Behind the crosswise beam of a take-out robot, an air cylinder moves the product slide, and this part carries its force to the slide. Datum is the cylinder rod's axis. The rod ends in a joint with an M10 × 1.25 stud, 12 mm of it usable. The slide offers two arms that reach past the beam: the underside of one lies 150 mm above the axis, the top of the other 41 mm below it, each with two holes for M6, 4 mm toward the beam and 20 mm away from it. At the axis's level, 37 mm further from the beam, a shock absorber with a 26 mm stop collar meets the part at each end of the stroke. The beam's back is 35 mm from the axis. The cylinder gives 240 N, the absorbers about 290 N. Yearly need: 300.

Hung from the upper arm alone, the part would have a lever of 150 mm: 290 × 0.15 = 44 N m, all of it twisting that arm. Fixed to both arms it is a beam 191 mm long, and the same blow gives only 290 × 150 × 41 / 191 = 9.3 N m. At 15 mm thick that is about 5 MPa.

The thickness comes from the joint's stud, whose 12 mm of thread it takes with some to spare. Each end has two M6 threads, 16 mm deep, in line with the holes of the slide's arms.

The body is 44 mm wide at its ends, from 14 mm on the beam's side of the axis to 30 mm on the other, which leaves 21 mm to the beam. From both ends it widens toward the absorbers' level, where it reaches 49 mm from the axis, so that the collars, which reach from 24 to 50 mm, land on metal nearly all round. I mill the outline from 6061, drill the ends in a jig and anodise it.

CAD program (CadQuery, mm):

```python
"""Product lug. The origin lies on its upper end, 150 mm above the rod's axis, at half its thickness; x points toward the beam and z up."""

import cadquery as cq

PITCH = {3: 0.5, 4: 0.7, 5: 0.8, 6: 1, 8: 1.25, 10: 1.5}  # ISO coarse threads
FOOT_T = 20
SIDE_H = 327
TOP_T = 20
BEAM_H = 100
BEAM_SEAT = 2
BEAM_Z = FOOT_T + SIDE_H + TOP_T - BEAM_SEAT
BEAM_TOP = BEAM_Z + BEAM_H
RAIL_20 = dict(w=20, h=17.5, waist=14.6, hole=6, head=9.5, sink=8.5, top=30, gap=4.6, wide=44, screw=5)
RAIL_SEAT = 2
RAIL_Z = BEAM_TOP - RAIL_SEAT
RISER = (70, 44, 24)
PLATE_T = 15
PLATE_Z = RAIL_Z + RAIL_20["top"] + RISER[2]
PLATE_TOP = PLATE_Z + PLATE_T
CROSS_X = 65
CROSS_W = 60
CROSS_H = 140
CROSS_Z = PLATE_TOP + CROSS_H / 2
CROSS_REAR = CROSS_X - CROSS_W / 2
CROSS_SLOT_Z = 30
CROSS_CYLINDER_OFF = 35
SLIDE_Z1 = 722
BRIDGE_TAIL = (-30, -14)
DRIVE_LUG_T = 15
DRIVE_LUG_X = (-49, 14)
DRIVE_LUG_SCREWS = (-20, 4)
DRIVE_LUG_END = 17
LUG_TIE_Z = 525
LUG_TIE_T = 12
ROD_THREAD = 10


def tap(body, plane, points, d, depth):
    """Blind threads; the core hole runs three pitches deeper."""
    pitch = PITCH[d]
    return (
        body.copyWorkplane(cq.Workplane(plane))
        .pushPoints(points)
        .hole(d, depth)
        .copyWorkplane(cq.Workplane(plane))
        .pushPoints(points)
        .hole(d - pitch, depth + 3 * pitch)
    )


(x0, x1), rod = DRIVE_LUG_X, CROSS_Z - CROSS_SLOT_Z - SLIDE_Z1
tied = LUG_TIE_Z + LUG_TIE_T / 2 - SLIDE_Z1
corners = [
    (x0, rod - DRIVE_LUG_END),
    (BRIDGE_TAIL[0], tied),
    (x1, tied),
    (x1, 0),
    (BRIDGE_TAIL[0], 0),
    (x0, rod + DRIVE_LUG_END),
]
lug = (
    cq.Workplane("XZ")
    .polyline(corners)
    .close()
    .extrude(DRIVE_LUG_T / 2, both=True)
    .edges("|Y")
    .edges(cq.selectors.NearestToPointSelector((x0, 0, rod - DRIVE_LUG_END)))
    .fillet(4)
)
lug = (
    lug.copyWorkplane(cq.Workplane("XZ", origin=(0, -DRIVE_LUG_T / 2, 0)))
    .pushPoints([(CROSS_REAR - CROSS_CYLINDER_OFF, rod)])
    .hole(ROD_THREAD)
)

screws = [(x, 0) for x in DRIVE_LUG_SCREWS]
lug = tap(lug, cq.Plane(origin=(0, 0, 0), xDir=(1, 0, 0), normal=(0, 0, 1)), screws, 6, 16)
lug = tap(lug, cq.Plane(origin=(0, 0, tied), xDir=(1, 0, 0), normal=(0, 0, -1)), screws, 6, 16)

result = lug
```
